One side of a robot's column needs a post between base and top plate, which stand 483 mm apart. Measure depth inward from the post's outer face, height from the base, and y from the column's middle, front negative.

- Base: two M5 screws from below, 5 mm deep, at y -21 and -1. Top plate: one M4 from above, 9 mm deep, at y 0.
- Cover strip on the outer face, y 0: M4 screws at heights 45 and 265, M5 at 475.
- Two light-barrier sensors on the inner side, 12 mm high with a slot 6 mm deep, 13.4 mm wide about y -19. M3 screws at y -23 and -15, heights 74.2 and 426.2. The vane's tip passes at depth 22 and must clear the slot's floor by 1 mm.
- Beside them, 12.5 mm cable mounts about y -1.
- Pull when the lift strikes its upper buffers: up to 750 N.
- 300 a year, dry cleanroom air.
- The frame carries the protective earth through its joint faces, which stay bare metal.

The vane sets the thickness: 22 less 1 mm of clearance and the 6 mm of sensor under its slot leaves 15 mm for the post. Its width must hold the sensors, which reach y -25.7, and the cable mounts, which reach y 5.25. From -28 to 6 makes 34 mm.

That is a plain rectangle, so I saw it from 15 mm thick 6061 flat bar of the next stock width, mill it to 34 mm and the ends to length, and tap it in a jig. Anodising suits the clean air, but both end faces are masked, so that the post is earthed through base and top plate. The lowest 30 mm is milled to 10 mm thick, with the two foot screws in the middle of it. Even there 750 N, with the top screw 4 mm further inward than the foot screws and 11 mm behind their middle, gives only about 13 MPa, so the threads matter more than the section.

The upper strip screw points at the M4 hole from above. I stop its full thread at 6.8 mm; the M4 hole begins at 7 mm. The drilled core breaks through, but the screws don't meet.

The part in build123d (millimetres):

```python
"""Right post."""

from build123d import *

STROKE = 330
SHEET = 1.5
PITCH = {2: 0.4, 2.5: 0.45, 3: 0.5, 4: 0.7, 5: 0.8, 6: 1, 8: 1.25}


def grid(xs, ys):
    return [(x, y) for x in xs for y in ys]


def both(*sizes):
    return [side * size for size in sizes for side in (-1, 1)]


WIDTH = 250
HEIGHT = 510
HALF = WIDTH / 2
INSIDE = HALF - SHEET
BASE_T = 15
TOP_T = 12
TOP_Z = HEIGHT - TOP_T
FRAME_H = TOP_Z - BASE_T
COVER_LOW_Z = 60
STRIP_SCREW_Z = 490
STRIP_FLUSH_Z = [COVER_LOW_Z, 280]
POST_W, POST_T, POST_Y, POST_FOOT_T, POST_FOOT_H = 34, 15, -11, 10, 30
POST_TOP_X, POST_FOOT_X = 114.5, INSIDE - POST_FOOT_T / 2
POST_FOOT_Y = [POST_Y + y for y in both(10)]
LIMIT_HOLES = grid([6.2], both(4))
LIMIT_Y = -19
LIMIT_TRIP = 1
SHELF_Z = 84
SHELF_T = 20
SEAT_Z = SHELF_Z + SHELF_T
LIMITS = grid([LIMIT_Y], [SHELF_Z - LIMIT_TRIP, SEAT_Z + STROKE + LIMIT_TRIP])
UP, DOWN, FRONT, REAR, LEFT, RIGHT = (0, 0, 0), (180, 0, 0), (90, 0, 0), (-90, 0, 0), (0, -90, 0), (0, 90, 0)
UNDER = (Align.CENTER, Align.CENTER, Align.MAX)
CUT = Mode.SUBTRACT


def spots(points, level, way=UP):
    """Places on the face at level that looks that way; points are its two other coordinates."""
    axis = 2 if way in (UP, DOWN) else 1 if way in (FRONT, REAR) else 0
    return [Location((*p[:axis], level, *p[axis:]), way) for p in points]


def on(frames, places):
    return [frame * place for frame in frames for place in places]


def drill(places, d, depth, point=False):
    with Locations(*places):
        Cylinder(d / 2, depth, align=UNDER, mode=CUT)
        if point:
            with Locations((0, 0, -depth)):
                Cone(0, d / 2, 0.3 * d, align=UNDER, mode=CUT)


def tap(places, m, depth):
    """A blind thread, its core drilled two pitches further."""
    drill(places, m - PITCH[m], depth + 2 * PITCH[m], point=True)
    drill(places, m, depth)


def block(xs, ys, zs, mode=Mode.ADD):
    with Locations((sum(xs) / 2, sum(ys) / 2, sum(zs) / 2)):
        Box(xs[1] - xs[0], ys[1] - ys[0], zs[1] - zs[0], mode=mode)


def side_post():
    """Its outer face is x = 0; the foot is thinned as on the opposite post, where the lift belt passes."""
    ys = (POST_Y - POST_W / 2, POST_Y + POST_W / 2)
    with BuildPart() as post:
        block((-POST_T, 0), ys, (0, FRAME_H))
        block((-POST_T, -POST_FOOT_T), ys, (0, POST_FOOT_H), CUT)
        tap(spots(grid([POST_FOOT_X - INSIDE], POST_FOOT_Y), 0, DOWN), 5, 14)
        tap(spots([(POST_TOP_X - INSIDE, 0)], FRAME_H), 4, 10)
        tap(spots([(0, STRIP_SCREW_Z - BASE_T)], 0, RIGHT), 5, 6.8)  # its core runs out into the top screw's hole; the screws stay apart
        tap(spots([(0, z - BASE_T) for z in STRIP_FLUSH_Z], 0, RIGHT), 4, 7)
    return post.part


with BuildPart() as post:
    add(side_post())
    tap(on(spots([(y, z - BASE_T) for y, z in LIMITS], -POST_T, LEFT), spots(LIMIT_HOLES, 0)), 3, 7)

result = post.part
```
